We need the drive-end shield of a servo motor, 3,000 a year. It bolts the motor to the machine, carries the front bearing and closes the housing to IP65. Stations run rearward from the flange face.

- Machine: 142 mm square, 130 j6 spigot 3.5 mm forward, four 12 mm holes on 165 mm at 45°, M10 fastened from behind.
- Shaft: 29.9 mm, with a 39 mm circlip just ahead of the bearing.
- Bearing: 62 x 16, front face at 15. A plate with its face at 28, recessed 3 mm over the outer ring, clamps it, drawn by four M5 screws from the front on 78 mm at 45°. The plate's 4 mm dowel, 39 mm above the axis, reaches forward to 14.
- Housing: end at 58, bore 136 JS7, 9.5 deep, M6 threads on 165 mm at 45°, O-ring of 2 mm cord.
- Winding: 124 mm across, from 43 rearward.

Loads: 1.12 kN radial at the bearing, 400 N axial, 45 N m.

The bearing load should reach the machine through one piece, so flange, bearing seat and housing register are a single casting. I choose A356 in a gravity die, then turn the fits.

Behind the 12 mm flange the corners are cut back to an octagonal neck. Its diagonal faces lie 70 mm from the axis, 12.5 mm inside the hole centres, which clears an M10 nut. A 7 mm rear plate takes the M6 screws on the same circle, so a key reaches them through the mounting holes. Without draft these reliefs and the square's sides would stick in the die, so they are cast with 2° of extra metal and milled to the drawn size.

A solid flange would be a thick lump to cast. A 120 mm recess leaves a 4 mm web, and six ribs tie the hub to the spigot.

The bearing seat ends at 27.7, 0.3 mm short of the plate, so the plate clamps the ring and not the casting. The dowel's hole is 14.5 mm deep and blind, so it opens no leak. The four M5 holes run right through, so their screws are set in sealant. Round the shaft a plain gap, even of 0.35 mm, isn't dust-tight and would miss IP65. So the hub has a 40 H8 bore from 3 to 10 for a greased 30 x 40 x 7 lip seal, pressed in flush with its dust lip forward, and the circlip's room starts behind it, at 10. The shaft's 29.9 mm is within h11 for that seal; I ask the shaft's designer to harden it to 55 HRC from 3 to 10, and to grind it there without spiral marks. At assembly a sleeve over the shaft's end guides the lips on.

The part in FreeCAD (millimetres):

```python
"""Front shield. Origin: middle of the flange face."""

import math

import FreeCAD as App
import Part
from FreeCAD import Vector

FRAME = 142
HALF = FRAME / 2
CORNER_D = 186
BOLT_CIRCLE = 165                   # FF165; the M6 screws lie behind the mounting holes
HOUSING_AT = 58
FLANGE_T, MOUNT_HOLE = 12, 12       # for M10
SPIGOT_D, SPIGOT_H = 130, 3.5       # FF165, j6
NECK_FLAT, EAR_AT = 56, 51
NECK_DIAGONAL = (HALF + NECK_FLAT / 2) / math.sqrt(2)
RECESS_D, RECESS_AT = 120, 10.5
HUB_D, HUB_AT, HUB_CONE_AT, HUB_FOOT_D = 48, 3, 5, 62
RIBS, RIB_T, RIB_AT, RIB_BLEND = 6, 3, 4, 1.5
RETAINER_CIRCLE, BOSS_D, BOSS_AT, HEAD_SEAT_D, HEAD_SEAT_AT = 78, 13, 7.5, 10, 9
WALL = 4                            # of the web
RIB_DRAFT = 4
SEAL_D, SEAL_L = 40, 7              # H8, for a lip seal 30 x 40 x 7 with a dust lip
FRONT_REGISTER_D, FRONT_CAVITY_D, REGISTER_L = 136, 129, 9
SEAT_SHOULDER_D, SEAT_BOSS_D = 55, 72
CIRCLIP_ROOM = [(SEAL_D / 2, HUB_AT + SEAL_L), (SEAT_SHOULDER_D / 2 - 0.1, 13.5), (SEAT_SHOULDER_D / 2, 15)]      # (radius, station)
FIT = 0.02                          # mean play in the housing's bore, JS7/h7, taken off the rear register
GROOVE_W = 2.7
GROOVE_DEPTH = 1.5
GROOVE_AT = 2.6
M5_CLEAR = 5.5
M6_CLEAR = 6.6
FRONT_BEARING, FRONT_BEARING_AT = (30, 62, 16, 9.5), 15     # 6206-2Z/C3
COLLAR_AT = FRONT_BEARING_AT + FRONT_BEARING[2]
PILOT_L = 3
RETAINER_AT = COLLAR_AT - PILOT_L
SEAT_END = RETAINER_AT - 0.3        # the retainer stands clear of the shield, so that it clamps the ring
DOWEL_HOLE = 4.2
DOWEL_HOLE_L = 14.5
DOWEL_XY = (0, RETAINER_CIRCLE / 2)


def slope(length, angle):
    return length * math.tan(math.radians(angle))


def half_section(*points, rounded=()):
    """A half section in (radius, z), revolved about Z; rounded: (point's number, radius)."""
    points = [Vector(r, 0, z) for r, z in points]
    radii = dict(rounded)
    corner_ends, arcs = [], []
    for number, corner in enumerate(points):
        if number not in radii:
            corner_ends.append((corner, corner))
            arcs.append(None)
            continue
        radius = radii[number]
        back = (points[number - 1] - corner).normalize()
        ahead = (points[(number + 1) % len(points)] - corner).normalize()
        half_angle = back.getAngle(ahead) / 2
        setback = radius / math.tan(half_angle)
        start, end = corner + back * setback, corner + ahead * setback
        middle = corner + (back + ahead).normalize() * (radius / math.sin(half_angle) - radius)
        corner_ends.append((start, end))
        arcs.append(Part.Arc(start, middle, end).toShape())
    edges = []
    for number, arc in enumerate(arcs):
        if arc:
            edges.append(arc)
        following = corner_ends[(number + 1) % len(points)]
        edges.append(Part.LineSegment(corner_ends[number][1], following[0]).toShape())
    return Part.Face(Part.Wire(edges)).revolve(Vector(0, 0, 0), Vector(0, 0, 1), 360)


def polar(shape, count, start):
    """Copies of a shape, evenly spaced about Z."""
    return [shape.rotated(Vector(0, 0, 0), Vector(0, 0, 1), start + i * 360 / count) for i in range(count)]


def corners(shape):
    return polar(shape, 4, 45)


def rib(start, length, crest, foot):
    """A drafted rib along +X, between the stations of its crest and its foot."""
    spread = RIB_T / 2 + slope(abs(foot - crest), RIB_DRAFT)
    outline = Part.makePolygon([
        Vector(start, -RIB_T / 2, crest), Vector(start, RIB_T / 2, crest),
        Vector(start, spread, foot), Vector(start, -spread, foot), Vector(start, -RIB_T / 2, crest)])
    return Part.Face(outline).extrude(Vector(length, 0, 0))


def rib_roots(part, crest):
    """The edges where the flanks of the ribs with that crest meet the casting."""
    on_crest = lambda edge: all(abs(v.Z - crest) < 0.01 for v in edge.Vertexes)
    flanks = [face for face in part.Faces if isinstance(face.Surface, Part.Plane)
              and 0.01 < abs(face.normalAt(0, 0).z) < 0.1 and any(map(on_crest, face.Edges))]
    return [edge for face in flanks for edge in face.Edges if not on_crest(edge)]


def front_shield_body():
    """The shield without its bore and holes."""
    floor = RECESS_AT + WALL
    register_r, end = (FRONT_REGISTER_D - FIT) / 2, HOUSING_AT + REGISTER_L
    groove, root_r = HOUSING_AT + GROOVE_AT, FRONT_REGISTER_D / 2 - GROOVE_DEPTH
    shield = Part.makeBox(FRAME, FRAME, HOUSING_AT, Vector(-HALF, -HALF, 0))
    shield = shield.common(Part.makeCylinder(CORNER_D / 2, HOUSING_AT))
    # corner reliefs behind the flange leave an octagonal neck; they and the square's sides are milled from drafted stock
    relief = Part.makeBox(HALF, FRAME, EAR_AT - FLANGE_T, Vector(NECK_DIAGONAL, -HALF, FLANGE_T))
    shield = shield.cut(corners(relief))
    # spigot in front, register with its O-ring groove behind
    spigot = half_section((0, 0), (SPIGOT_D / 2, 0), (SPIGOT_D / 2, 0.5 - SPIGOT_H),
                          (SPIGOT_D / 2 - 0.5, -SPIGOT_H), (0, -SPIGOT_H))
    register = half_section((0, HOUSING_AT), (register_r, HOUSING_AT), (register_r, groove), (root_r, groove),
                            (root_r, groove + GROOVE_W), (register_r, groove + GROOVE_W), (register_r, end - 0.6),
                            (register_r - 0.6, end), (0, end))
    shield = shield.fuse([spigot, register]).removeSplitter()
    # flange recess round the hub
    shield = shield.cut(half_section(
        (0, -SPIGOT_H), (RECESS_D / 2, -SPIGOT_H),
        (RECESS_D / 2 - slope(RECESS_AT + SPIGOT_H, RIB_DRAFT), RECESS_AT),
        (HUB_FOOT_D / 2, RECESS_AT), (HUB_D / 2 + 0.2, HUB_CONE_AT), (HUB_D / 2, HUB_AT), (0, HUB_AT),
        rounded=[(2, 2), (3, 2), (5, 0.6)]))
    # six ribs from the hub to the spigot, blended into the recess, and the bosses of the retainer screws
    bar = rib(HUB_D / 2 - 1, (RECESS_D - HUB_D) / 2 + 2, RIB_AT, RECESS_AT + 1)
    shield = shield.fuse(polar(bar, RIBS, 90)).removeSplitter()
    shield = shield.makeFillet(RIB_BLEND, rib_roots(shield, RIB_AT))
    boss_h = RECESS_AT + 1 - BOSS_AT
    boss = Part.makeCone(BOSS_D / 2, BOSS_D / 2 + slope(boss_h, RIB_DRAFT), boss_h,
                         Vector(RETAINER_CIRCLE / 2, 0, BOSS_AT))
    shield = shield.fuse(corners(boss)).removeSplitter()
    # room for the winding head, round the bearing boss
    shield = shield.cut(half_section(
        (0, end), (FRONT_CAVITY_D / 2, end), (FRONT_CAVITY_D / 2 - slope(end - floor, 1.5), floor),
        (SEAT_BOSS_D / 2 + slope(SEAT_END - floor, 3), floor), (SEAT_BOSS_D / 2, SEAT_END),
        (0, SEAT_END), rounded=[(2, 2), (3, 2)]))
    bar = rib(SEAT_BOSS_D / 2 - 1, (FRONT_CAVITY_D - SEAT_BOSS_D) / 2 + 1, SEAT_END - 3, floor - 1)
    shield = shield.fuse(corners(bar)).removeSplitter()
    shield = shield.makeFillet(RIB_BLEND, rib_roots(shield, SEAT_END - 3))
    boss_r, boss_h = (BOSS_D - 1) / 2, SEAT_END - (floor - 1)
    boss = Part.makeCone(boss_r + slope(boss_h, 3), boss_r, boss_h)
    screw_boss = boss.translated(Vector(RETAINER_CIRCLE / 2, 0, floor - 1))
    dowel_boss = boss.translated(Vector(*DOWEL_XY, floor - 1))
    return shield.fuse(corners(screw_boss) + [dowel_boss]).removeSplitter()


seat_r = FRONT_BEARING[1] / 2
shield = front_shield_body()
# the lip seal's bore, with a lead-in; room for the circlip and bearing seat
shield = shield.cut(half_section(
    (0, HUB_AT), (SEAL_D / 2 + 0.3, HUB_AT), (SEAL_D / 2, HUB_AT + 1), *CIRCLIP_ROOM,
    (seat_r, FRONT_BEARING_AT), (seat_r, SEAT_END - 0.5), (seat_r + 0.5, SEAT_END),
    (0, SEAT_END)))
mount_hole = Part.makeCylinder(MOUNT_HOLE / 2, FLANGE_T, Vector(BOLT_CIRCLE / 2, 0, 0))
shield = shield.cut(corners(mount_hole))
housing_hole = Part.makeCylinder(M6_CLEAR / 2, HOUSING_AT - EAR_AT, Vector(BOLT_CIRCLE / 2, 0, EAR_AT))
shield = shield.cut(corners(housing_hole))
retainer_hole = Part.makeCylinder(M5_CLEAR / 2, SEAT_END, Vector(RETAINER_CIRCLE / 2, 0, BOSS_AT))
head_seat = Part.makeCylinder(HEAD_SEAT_D / 2, HEAD_SEAT_AT - BOSS_AT, Vector(RETAINER_CIRCLE / 2, 0, BOSS_AT))
shield = shield.cut(corners(retainer_hole.fuse(head_seat)))
# blind hole for the retainer's dowel
dowel_hole = Part.makeCylinder(DOWEL_HOLE / 2, DOWEL_HOLE_L, Vector(*DOWEL_XY, SEAT_END - DOWEL_HOLE_L))
countersink = Part.makeCone(DOWEL_HOLE / 2, DOWEL_HOLE / 2 + 0.6, 0.6, Vector(*DOWEL_XY, SEAT_END - 0.6))
shield = shield.cut([dowel_hole, countersink])

result = shield
Part.show(result)
```
